Over the spinning disc of a drone's granule spreader lies a guard, which also leads the granules down onto the disc. Yearly need: 500. Heights are above ground and the rest is from the disc's axis, y rearward, in mm.

- Disc: 270 across, vane tops at z = 72, up to 1,300 rpm. Granules must leave freely all round and not fly upward.
- Drive housing: stands on the guard at z = 115. It is 216 across with a lobe to y = -174. Screws of 3.5 on a 116 radius at 0, 60, 120 and 180°, and at (±58, -160).
- Gate: a turning plate, underside at z = 141.5, that needs support. Its two windows, 40° wide from radius 50 to 90, travel 46°, half of it to each side of the x axis.
- Lower shaft bearing: 26 x 8, at z = 104 to 112, with about 80 N of side load from a belt.
- Belt and a pulley 72 across run between deck and gate, toward -y.
- Hosed from above: water must drain, but granules, 2 mm and larger, must not pass.

Guard, deck, chutes and bearing seat can be one moulding, which keeps the bearing true to the chutes. PA6-GF30, 2.7 mm thick.

The cone is 440 mm across and its rim ends at z = 80, 8 mm above the vanes, so granules leave under it but can rise by only about 5° from the vanes' top. From the disc's face, 25 mm under the rim, they can rise by about 16°. Radial ribs on top stiffen it.

Two chutes rise from the deck to the gate. A window 40° wide that travels 46° covers 86°, so each chute spans 90° and catches the granules at every opening. The gate slides on the chutes' upper edges. They stand left and right, which leaves the way toward -y free for the belt.

The bearing seat is cored small and bored after moulding. A low ring on the deck centres the housing, and six bosses below take its screws.

The deck is shut over the disc. Water runs off on top of it, through grooves 8 mm wide and 1.2 mm deep, too shallow for a 2 mm granule.

The model, in CadQuery:

```python
"""Spreader guard."""

import math
import cadquery as cq

LEAD_IN = 0.5
INSIDE_R = 1.3
ROOT_R = 0.7
GUARD_D, GUARD_RIM_Z, GUARD_RIBS, DECK_R, DECK_Z = 440, 86, 24, 135, 115
GUARD_EYE, GUARD_KNEE = (0, -198), (160, 102)  # inside the knee the cone is steeper
DECK_WEEPS, WEEP = [(100, DECK_R + 6), (-184, -166)], (8, 1.2)  # the deck is shut over the disc; water leaves on top, by grooves that no granule passes
DRUM_D = 216
PLASTIC_T = 2.7
PORT_R = (50, 90)
PORT_ANGLE = 40
GATE_TRAVEL = 46
GATE_Z = 141.5
DISC_MOTOR_Y = -140
DISC_BEARING = (10, 26, 8, 15.1)
DISC_BEARING_Z = (104, 146)
DRUM_SCREWS = [(116 * math.cos(math.radians(a)), 116 * math.sin(math.radians(a))) for a in (0, 60, 120, 180)] + [(-58, -160), (58, -160)]
HOUSING_GATE = (DRUM_SCREWS[0][0] + 10.1, 0, DECK_Z)


def tan(degrees):
    return math.tan(math.radians(degrees))


def polar(r, degrees):
    return (r * math.cos(math.radians(degrees)), r * math.sin(math.radians(degrees)))


def outline(corners, inset=0, z=0):
    """A wire from corners (x, y, radius) that run anticlockwise, its sides moved in by inset."""
    points, ends = [cq.Vector(c[0], c[1], z) for c in corners], []
    for k, corner in enumerate(corners):
        come = (points[k] - points[k - 1]).normalized()
        go = (points[(k + 1) % len(points)] - points[k]).normalized()
        turn = math.atan2(come.cross(go).z, come.dot(go))
        inward = cq.Vector(0, 0, 1).cross(come + go).normalized()
        tip = points[k] + inward * (inset / math.cos(turn / 2))
        r = max(corner[2] - inset, 0.5) if len(corner) > 2 else 0
        run = r * math.tan(turn / 2)
        ends.append((tip - come * run, tip + inward * (r / math.cos(turn / 2) - r), tip + go * run))
    edges = []
    for k, (start, middle, end) in enumerate(ends):
        if (end - start).Length > 1e-6:
            edges.append(cq.Edge.makeThreePointArc(start, middle, end))
        edges.append(cq.Edge.makeLine(end, ends[(k + 1) % len(ends)][0]))
    return cq.Wire.assembleEdges(edges)


def oblong(x0, x1, y0, y1):
    return [(x0, y0), (x1, y0), (x1, y1), (x0, y1)]


def both_sides(half):
    """Corners on the +x side, rising in y, and their mirror images."""
    return [*half, *[(-c[0], *c[1:]) for c in reversed(half)]]


def drafted(corners, z0, z1, angle=1, inset=0):
    """A prism from z0 that narrows toward z1."""
    return cq.Solid.makeLoft([outline(corners, inset, z0), outline(corners, inset + abs(z1 - z0) * tan(angle), z1)], True)


def peg(x, y, z0, z1, d, angle=1):
    """A round boss, d across at its tip z1."""
    height = abs(z1 - z0)
    return cq.Solid.makeCone(d / 2 + height * tan(angle), d / 2, height, cq.Vector(x, y, z0), cq.Vector(0, 0, math.copysign(1, z1 - z0)))


def rod(at, way, d, length):
    return cq.Solid.makeCylinder(d / 2, length, cq.Vector(*at), cq.Vector(*way))


def gate_pocket(x, y, z, d):
    """Room for the scar that the injection gate leaves on the housing, which lies here."""
    return peg(x, y, z + 1, z - 0.6, d, 10)


def pilot(at, way, d, depth):
    """A cored hole, d across at the mouth, as for a tapping screw."""
    return cq.Solid.makeCone(d / 2, d / 2 - depth * tan(0.6), depth, cq.Vector(*at), cq.Vector(*way))


def lead_in(at, way, d, size=LEAD_IN):
    """A chamfer at the mouth of a bore."""
    return cq.Solid.makeCone(d / 2 + size, d / 2, size, cq.Vector(*at), cq.Vector(*way))


def group(solids):
    return cq.Workplane().newObject(list(solids))


def edges_between(body, z0, z1):
    return [e for e in body.edges().vals() if z0 < e.BoundingBox().zmin and e.BoundingBox().zmax < z1]


def hollow_edges(body, edges):
    solid, hollows = body.solids().val(), []
    for edge in edges:
        middle = edge.positionAt(0.5)
        n = [face.normalAt(middle) for face in edge.ancestors(solid, "Face").Faces()]
        if n[0].dot(n[-1]) < 0.9 and solid.isInside(middle + (n[0] - n[-1]).normalized() * 0.5):
            hollows.append(edge)
    return hollows


DOWN = (0, 0, -1)
DISC_SEAT_D = DISC_BEARING[1] - 0.09


def guard_cone(t):
    r = GUARD_D / 2
    cone = (
        cq.Workplane("XZ")
        .polyline([
            (0, GUARD_RIM_Z - 6 - bool(t)),
            (r - t, GUARD_RIM_Z - 6 - bool(t)),
            (r - t - 0.3, GUARD_RIM_Z - t),
            (GUARD_KNEE[0], GUARD_KNEE[1] - t),
            (DECK_R, DECK_Z - t),
            (0, DECK_Z - t),
        ])
        .close()
        .revolve(360, (0, 0, 0), (0, 1, 0))
    )
    platform = [
        drafted(both_sides([(68, -170, 14), (90, -95, 10)]), DECK_Z - t, 92, -3, t),
        peg(0, DISC_MOTOR_Y, 92, DECK_Z - t, 78 - 2 * t, 3),
    ]
    if t:
        cone = cone.edges(cq.selectors.RadiusNthSelector(-2)).fillet(INSIDE_R)
        return cone.union(group(cq.Workplane(obj=block).edges(">Z").fillet(INSIDE_R).val() for block in platform))
    body = cone.union(group(platform))
    return body.newObject(hollow_edges(body, body.edges().vals())).fillet(INSIDE_R)


def chute(middle, z0, z1, inset, corner):
    """It lies under the gate's window over the whole of the window's travel."""
    half, taper = (PORT_ANGLE + GATE_TRAVEL) / 2 + 2, (z1 - z0) * tan(0.6)
    return (
        cq.Workplane(obj=peg(0, 0, z0, z1, 2 * (PORT_R[1] - inset - taper), 0.6))
        .cut(peg(0, 0, z1, z0, 2 * (PORT_R[0] + inset), 0.6))
        .intersect(drafted([(0, 0), polar(160, middle - half), polar(160, middle + half)], z0, z1, 0.6, inset))
        .edges()
        .filter(lambda e: e.BoundingBox().zlen > 1 and abs(e.Center().y) > 1)
        .fillet(corner)
        .val()
    )


low = DISC_BEARING_Z[0]
rib = cq.Solid.makeLoft(
    [
        cq.Wire.makePolygon([cq.Vector(x, y, z + h) for y, h in ((-1.3, -1), (1.3, -1), (0.9, 3), (-0.9, 3))], close=True)
        for x, z in ((DECK_R + 4, DECK_Z - 2.1), GUARD_KNEE, (GUARD_D / 2 - 4, GUARD_RIM_Z + 1))
    ],
    True,
)
rib = (
    cq.Workplane(obj=rib)
    .intersect(peg(0, 0, 80, 130, GUARD_D - 15, 3))
    .cut(peg(0, 0, 130, 80, 2 * DECK_R + 10, 3))
    .val()
)
rib_angles = [(k + 0.5) * 360 / GUARD_RIBS for k in range(GUARD_RIBS)]
ribs = [rib.rotate(cq.Vector(0, 0, 0), cq.Vector(0, 0, 1), a) for a in rib_angles if abs(a - 270) > 30]
short_ribs = [
    rib.rotate(cq.Vector(0, 0, 0), cq.Vector(0, 0, 1), 270 + a).cut(peg(0, 0, 130, 80, 368, 3))
    for a in (-22.5, -7.5, 7.5, 22.5)
]

guard = (
    guard_cone(0)
    .union(group(ribs))
    .union(group(short_ribs))
    .union(peg(*GUARD_EYE, GUARD_RIM_Z, GUARD_RIM_Z + 13, 16, 2))
    .cut(guard_cone(PLASTIC_T))
    .cut(peg(*GUARD_EYE, GUARD_RIM_Z + 14, GUARD_RIM_Z, 11, 2))
    .union(group([
        peg(0, 0, DECK_Z - 1, low - 2.5, 32),
        peg(0, 0, DECK_Z - 1, DECK_Z + 3, 31, 3),
        *[peg(x, y, DECK_Z - 1, DECK_Z - 13, 7.5) for x, y in DRUM_SCREWS],
    ]))
    .union(group(chute(middle, DECK_Z - 1, GATE_Z - 0.05, -3.2, INSIDE_R + 2.2) for middle in (0, 180)))  # the gate slides on the chutes
)
guard = guard.newObject(hollow_edges(guard, edges_between(guard, DECK_Z - 0.1, DECK_Z + 0.1))).fillet(INSIDE_R)
guard = guard.cut(group(chute(middle, DECK_Z - 5, GATE_Z, -1, INSIDE_R) for middle in (0, 180)))

roots = hollow_edges(guard, edges_between(guard, DECK_Z - PLASTIC_T - 0.1, DECK_Z - PLASTIC_T + 0.1))
guard = guard.newObject([e for e in roots if e.IsClosed()]).fillet(ROOT_R)

guard = (
    guard
    .union(group([peg(0, 0, DECK_Z, DECK_Z + 2.5, DRUM_D - 5.6, 2).cut(peg(0, 0, DECK_Z + 3, DECK_Z, DRUM_D - 9.6, 2))]))  # centres the drum
    .cut(group(drafted(oblong(-WEEP[0] / 2, WEEP[0] / 2, *ends), DECK_Z - WEEP[1], DECK_Z + 3, -3) for ends in DECK_WEEPS))
    # the seat of a 6000 bearing, bored after moulding
    .cut(rod((0, 0, DECK_Z + 3), DOWN, DISC_SEAT_D, DECK_Z + 3 - low))
    .cut(lead_in((0, 0, DECK_Z + 3), DOWN, DISC_SEAT_D))
    .cut(rod((0, 0, low), DOWN, 21, 5))
    .cut(group(pilot((x, y, DECK_Z), DOWN, 2.9, 11.5) for x, y in DRUM_SCREWS))
    .cut(gate_pocket(*HOUSING_GATE, 10))
)

result = guard
```
